Design the holder for the mains inlet and four fuse holders at the back of a 230 V laboratory instrument. It mounts on the steel end wall, at two M4 threads 40 mm either side of the centreline and 72 mm above the bench, and presents the parts 35 mm behind that wall. Seen from behind, the inlet (body 32 x 24 mm, screws 42 mm apart) is centred 24 mm left and 39 mm up; the fuse holders, 12.3 mm across with two flats and a 15 mm flange, sit 17 and 37 mm right, at 30.5 and 47.5 mm up. A plastic hood surrounds it, 128 mm wide inside, with a roof that falls from 83 mm above the bench, 12 mm behind the wall, to 69 mm at the rear; its rear opening is 110 mm wide and ends 60 mm up. The plug is pushed in and pulled out by hand, at an estimated 50 N. The metal must be earthed through the wall. Yearly need: 600.

The inlet has to stand 35 mm off the wall and stay earthed, which suits a folded strip: 1.5 mm DC01 steel, laser-cut, bent, tapped and powder-coated. The coat insulates, so a toothed washer under each M4 screw head has to cut through it to the steel; the screws then carry the earth to the wall's threads, which must be free of paint.

- From the screwed tab the sheet runs out as a shelf, down as the mounting face, and back below. The lower flange ends 1.75 mm from the wall, so a hard push on the plug soon brings it to rest there.
- The strip is 114 mm wide and its shelf lies 62 mm up. It therefore backs the hood's opening, with 2 mm of overlap at each side.
- The inlet's cut-out is 32.5 x 24.5 mm, 0.25 mm clear all round.
- The fuse holes are 12.5 mm with flats 11.5 mm apart, so a holder cannot turn when its cap is twisted. At 17 mm pitch the flanges keep 2 mm between them.

The part in FreeCAD (millimetres):

```python
"""Inlet bracket.

The origin is on the bench and the centreline, 233 mm inside the wall's outer face.
x points to the front, and y to the left as seen from behind.
"""

import math
import FreeCAD as App
import Part
from FreeCAD import Vector

HALF_L = 233
THIN = 1.5
M3 = 3
M4_CLEAR = 4.5
SIDES = (-1, 1)


def pair(a, b):
    return [(-a, b), (a, b)]


INLET_X, INLET_AT = 268, (24, 39)  # IEC 60320 C20
INLET_SCREWS = [(INLET_AT[0] + s * 21, INLET_AT[1]) for s in SIDES]
FUSES, FUSE_D, FUSE_FLATS = [(y, z) for y in (-37, -17) for z in (47.5, 30.5)], 12.5, 11.5
INLET_BRACKET_SCREWS = pair(40, 72)


def outline(corners):
    """Face with square corners, given as points and their radii."""
    edges, last = [], corners[-1]
    last_end = last[0] + (corners[0][0] - last[0]).normalize() * last[1]
    for i, (p, r) in enumerate(corners):
        u = (corners[i - 1][0] - p).normalize()
        v = (corners[(i + 1) % len(corners)][0] - p).normalize()
        start, end = p + u * r, p + v * r
        edges.append(Part.LineSegment(last_end, start).toShape())
        if r:
            middle = p + (u + v) * (r * (1 - math.sqrt(0.5)))
            edges.append(Part.Arc(start, middle, end).toShape())
        last_end = end
    return Part.Face(Part.Wire(edges))


def pad(x, size, depth, at, r):
    """Rectangle in y and z, with corners of radius r, extruded along x."""
    a, b = size[0] / 2, size[1] / 2
    corners = [(-a, -b), (a, -b), (a, b), (-a, b)]
    profile = outline([(Vector(x, at[0] + y, at[1] + z), r) for y, z in corners])
    return profile.extrude(Vector(depth, 0, 0))


def holes(x, points, d, depth):
    return [Part.makeCylinder(d / 2, abs(depth), Vector(x, y, z), Vector(depth, 0, 0)) for y, z in points]


def flatted(x, points, d, across, depth):
    """Round shapes with two flats, which cannot turn in each other."""
    a, r = across / 2, d / 2
    h = math.sqrt(r**2 - a**2)
    shapes = []
    for y, z in points:
        p1, p2 = Vector(x, y - a, z + h), Vector(x, y + a, z + h)
        p3, p4 = Vector(x, y + a, z - h), Vector(x, y - a, z - h)
        wire = Part.Wire([
            Part.Arc(p1, Vector(x, y, z + r), p2).toShape(),
            Part.LineSegment(p2, p3).toShape(),
            Part.Arc(p3, Vector(x, y, z - r), p4).toShape(),
            Part.LineSegment(p4, p1).toShape(),
        ])
        shapes.append(Part.Face(wire).extrude(Vector(depth, 0, 0)))
    return shapes


def bent(middle, t, width):
    """Sheet of thickness t, bent squarely along its middle line with an inside radius of t."""
    points = [Vector(x, -width, z) for x, z in middle]
    runs = [(b - a).normalize() for a, b in zip(points, points[1:])]
    normals = [run.cross(Vector(0, 1, 0)) for run in runs]
    sides = []
    for s in SIDES:
        side = [(points[0] + normals[0] * (s * t / 2), 0)]
        for p, n, m, run in zip(points[1:-1], normals, normals[1:], runs[1:]):
            inside = s * n.dot(run) > 0
            side.append((p + (n + m) * (s * t / 2), t if inside else 2 * t))
        side.append((points[-1] + normals[-1] * (s * t / 2), 0))
        sides.append(side)
    return outline(sides[0] + sides[1][::-1]).extrude(Vector(0, 2 * width, 0))


wall, face = -HALF_L - THIN / 2, -INLET_X + THIN / 2
bracket = bent([(wall, 78), (wall, 62), (face, 62), (face, 16), (wall - 1, 16)], THIN, 57)
cuts = [pad(-INLET_X, (32.5, 24.5), THIN, INLET_AT, r=2)]
cuts += holes(-INLET_X, INLET_SCREWS, M3, THIN)
cuts += flatted(-INLET_X, FUSES, FUSE_D, FUSE_FLATS, THIN)
cuts += holes(-HALF_L, INLET_BRACKET_SCREWS, M4_CLEAR, -THIN)

result = bracket.cut(cuts)
Part.show(result)
```
